The bed of a small gantry rests on two brackets; this is the seat at the top of each. The bed plate is 6 mm thick and held from above by four M8 × 16 screws. From the bracket's outer face, which is the datum, the screws lie at 44 and 164 mm, and 78 mm either side of the centreline. Below, the seat joins a leg 25 mm thick at the outer face and two side plates that span 200 mm over their outer faces and run 208 mm inward.

The more heavily loaded seat carries about 540 N of weight. An emergency stop adds 360 N horizontally, 90 mm above it. The screws must go in without anyone holding a nut underneath. Yearly need: 100, two per machine.

Screws driven from above with no nut mean threads in the seat itself. I make it from 8 mm S235 plate, laser-cut to 208 × 200 so that it covers leg and side plates.

The M8 screws reach 10 mm below the bed, so they use the full 8 mm of thread, over six turns. The stop tips the bed with 360 × 0.09 = 32 N m. Two screws over a 120 mm spacing take about 135 N each, so thread strength is ample. The inner edge of the leg is 19 mm from the nearest hole's centre, which keeps the weld away from the thread. The holes are drilled and tapped after welding, when the plate has finished moving. The bracket is then zinc-plated.

The model, in build123d:

```python
"""Bracket top."""

from collections import namedtuple
from build123d import *

G18 = 9.728  # G1/8 pipe thread, ISO 228
PITCH = {2: 0.4, 3: 0.5, 4: 0.7, 5: 0.8, 6: 1, 8: 1.25, 10: 1.5, G18: 0.907}
LEAD_IN = 0.4
DOWN = (0, 0, -1)
Holes = namedtuple("Holes", "kind d depth along at blind", defaults=[False])  # kind: cut, drill, sink, ream or tap
BRACKET_W = 200
BRACKET_L = 208
BRACKET_TOP_T = 8
BED_SCREW_X, BED_SCREW_Y = 60, 78


def block(x0, x1, y0, y1, z0, z1, mode=Mode.ADD):
    with Locations(((x0 + x1) / 2, (y0 + y1) / 2, (z0 + z1) / 2)):
        Box(abs(x1 - x0), abs(y1 - y0), abs(z1 - z0), mode=mode)


def aim(at, way, x=None):
    """The place at a point whose z axis points the given way."""
    return Location(Plane(origin=at, z_dir=way, x_dir=x))


def rod(d, length, along, *at, mode=Mode.ADD):
    with Locations(*[aim(p, along) for p in at]):
        Cylinder(d / 2, length, align=(Align.CENTER, Align.CENTER, Align.MIN), mode=mode)


def bore(d, length, along, *at):
    rod(d, length, along, *at, mode=Mode.SUBTRACT)


def drilled_depth(h):
    return h.depth + {"tap": 3 * PITCH.get(h.d, 0), "ream": 1}.get(h.kind, 0) * h.blind


def drilled_size(h):
    return round(20 * (h.d - {"tap": PITCH.get(h.d, 0), "ream": 0.2}.get(h.kind, 0))) / 20


def drill(table):
    for h in table:
        bore(h.d, h.depth, h.along, *h.at)
        if drilled_depth(h) > h.depth:
            bore(drilled_size(h), drilled_depth(h), h.along, *h.at)
        if h.kind == "ream":
            with Locations(*[aim(p, h.along) for p in h.at]):
                Cone(h.d / 2 + LEAD_IN, h.d / 2 - LEAD_IN, 2 * LEAD_IN, align=(Align.CENTER, Align.CENTER, Align.MIN), mode=Mode.SUBTRACT)


def grid(xs, ys, zs):
    return [(x, y, z) for x in xs for y in ys for z in zs]


def both(half, middle=0):
    return (middle - half, middle + half)


BRACKET_TOP_HOLES = [Holes("tap", 8, BRACKET_TOP_T, DOWN, grid(both(BED_SCREW_X, -BRACKET_L / 2), both(BED_SCREW_Y), [BRACKET_TOP_T]))]

with BuildPart() as p:
    block(-BRACKET_L, 0, *both(BRACKET_W / 2), 0, BRACKET_TOP_T)
    drill(BRACKET_TOP_HOLES)

result = p.part
```
